- Seals the bolted joint between a servo motor's encoder cover and its housing: IP65, water jets and splashed oil.
- Lies in a groove in the cover, 1.5 wide and 0.95 deep. The housing's face opposite is flat, and the two castings touch when screwed down.
- Groove centre line, from the shaft axis, Y up: an R41.8 circle joined with four straight-sided bays that reach 45.3. The bays span X ±17.8 at top and bottom, Y −17.8 to 26.3 at −X, and Y −26.3 to 17.8 at +X. All corners R2.5.
- The cover is turned face down to be fitted, and the seal must not drop out.
- No glue. 20,000 a year.

A straight length of cord would need a joint and would spring out of the tight R2.5 corners. The seal is therefore moulded in FKM to the groove's own line, about 314 mm round.

The section is a 1.2 mm circle. In a groove 0.95 deep it is squeezed by 0.25 mm, 21 %. It fills 1.13 of the groove's 1.43 mm², so the rubber has somewhere to go and the castings still close on metal.

Thirteen nubs, about 24 mm apart, hold it in place. Each is 1.8 mm across in a 1.5 mm groove, so it wedges. At 0.7 mm high the nubs stay below the cord's crown and don't disturb the sealing line.

The mould parts at the cord's equator. That puts the flash at the sides, away from the two lines that seal.

The part in build123d (millimetres):

```python
"""Cover seal. A round cord, moulded to the groove's shape, with nubs that keep it there."""

from build123d import *

FLANGE = 96
REGISTER_D = 82
STOCK = 0.5  # left on faces that are machined
ROOM_R = REGISTER_D / 2 - STOCK
BAY_REACH = 44
BAY_OPEN, BAY_NOTCH = 25, 16.5  # a bay's side at a free corner, and at one that holds a screw
HOUSING_BAYS = [(BAY_NOTCH, BAY_NOTCH), (BAY_NOTCH, BAY_OPEN)] * 2
BOSS_R = 4.4  # round the screws that pass the room
ROOM_CORNER_R = 2.5
CORD = 1.2
CORD_LAND = 1.3
CORD_NUB_PITCH, CORD_NUB_D, CORD_NUB_H = 25, 1.8, 0.7  # nubs wedge that seal in its groove


def room_outline(bays, pads=(), bosses=(), inset=0, narrow=0):
    """The room in a casting. pads: (flat, (from, to), reach) of thicker wall, flat 0 on top."""
    with BuildSketch() as room:
        Circle(ROOM_R - inset)
        for flat, (left, right) in enumerate(bays):
            with Locations(Rot(0, 0, 90 * flat) * Pos((right - left) / 2, 0)):
                Rectangle(left + right - 2 * inset, BAY_REACH - inset, align=(Align.CENTER, Align.MIN))
        if bosses:
            with Locations(*bosses):
                Circle(BOSS_R + inset, mode=Mode.SUBTRACT)
        if narrow:
            Rectangle(FLANGE, narrow, mode=Mode.INTERSECT)
        for flat, (a, b), reach in pads:
            low, rise = reach - inset, BAY_REACH - reach + 1
            with Locations(Rot(0, 0, 90 * flat)):
                Polygon((a, low), (b, low), (b + rise, low + rise), (a - rise, low + rise), align=None, mode=Mode.SUBTRACT)
        fillet(room.vertices(), ROOM_CORNER_R)
    return room.sketch


def cord_line():
    """The cover's seal runs inside all screws and notches, and outside the dowels."""
    return room_outline(HOUSING_BAYS, inset=-CORD_LAND)


line = cord_line().face().outer_wire()
nubs = round(line.length / CORD_NUB_PITCH)
with BuildPart() as seal:
    with BuildSketch(Plane(line @ 0, z_dir=line % 0)):
        Circle(CORD / 2)
    sweep(path=line)
    with Locations(*[line @ ((k + 0.5) / nubs) for k in range(nubs)]):
        Cylinder(CORD_NUB_D / 2, CORD_NUB_H)

result = seal.part
```
